The encoder battery of a cutting robot sits behind a small cover that comes off at each change of battery. This gasket seals that cover, 104 x 62 mm, round a window of 78 x 46 mm with 6 mm corners; both are centred on one point, and two M4 screws stand 45 mm either side of it on the long centreline. Screwed down, the cover lies 2 mm off its seat. The joint must keep out dust and splashes to IP54 at up to 45 °C, at 150 robots a year.

A joint that is opened again and again wants a seal that springs back and needs no scraping, so this is closed-cell foam, laser-cut from sheet. At 3 mm thick it is squeezed by a third in the 2 mm gap, which takes up paint and a slightly bowed cover. Nothing solid holds that gap, and screws pulled tight would crush the foam for good. Each screw is therefore turned in only until the cover stands 2 mm off its seat all round, and thread lock, renewed at each change of battery, keeps it there.

The outside follows the cover and the inside follows the window. That gives a land 8 mm wide along the long sides and 13 mm at the ends, where the screws pass. Each 4.5 mm hole leaves 3.75 mm of unbroken foam toward the window, so water that creeps down a screw still meets a seal. The frame is one piece, without a joint that could open.

CAD program (FreeCAD, mm):

```python
"""Battery gasket, drawn where it sits on the robot's base, not at the origin.

The common middle of cover and window is at X -190, Z 60. The foam runs from Y -116 to the cover at Y -119;
the seat is at Y -117, so the first millimetre is what the cover squeezes away.
"""

import FreeCAD as App
import Part
from FreeCAD import Vector

CLEAR = {3: 3.4, 4: 4.5, 5: 5.5, 6: 6.6, 8: 9, 10: 11, 16: 18}
FOAM, FOAM_GAP = 3, 2  # gaskets of the covers that come off for service
HATCH_AT, HATCH, HATCH_WINDOW, HATCH_HOLES = Vector(-190, -117, 60), (104, 62), (78, 46), 90  # the battery's cover


def centred(wide, high, r, y0, y1):
    """A block from y0 to y1 around the hatch's middle, its corners rounded."""
    corner = Vector(HATCH_AT.x - wide / 2, y0, HATCH_AT.z - high / 2)
    block = Part.makeBox(wide, y1 - y0, high, corner)
    return block.makeFillet(r, [e for e in block.Edges if e.BoundBox.YLength > (y1 - y0) / 2])


HATCH_SPOTS = [HATCH_AT + Vector(i * HATCH_HOLES / 2, 0, 0) for i in (-1, 1)]


def make_battery_gasket():
    y0 = HATCH_AT.y - FOAM_GAP
    y1 = y0 + FOAM
    window = centred(*HATCH_WINDOW, 6, y0 - 1, y1 + 1)
    holes = [
        Part.makeCylinder(CLEAR[4] / 2, FOAM + 2, Vector(p.x, y0 - 1, p.z), Vector(0, 1, 0))
        for p in HATCH_SPOTS
    ]
    return centred(*HATCH, 5, y0, y1).cut([window] + holes)  # as cut


result = make_battery_gasket()
Part.show(result)
```
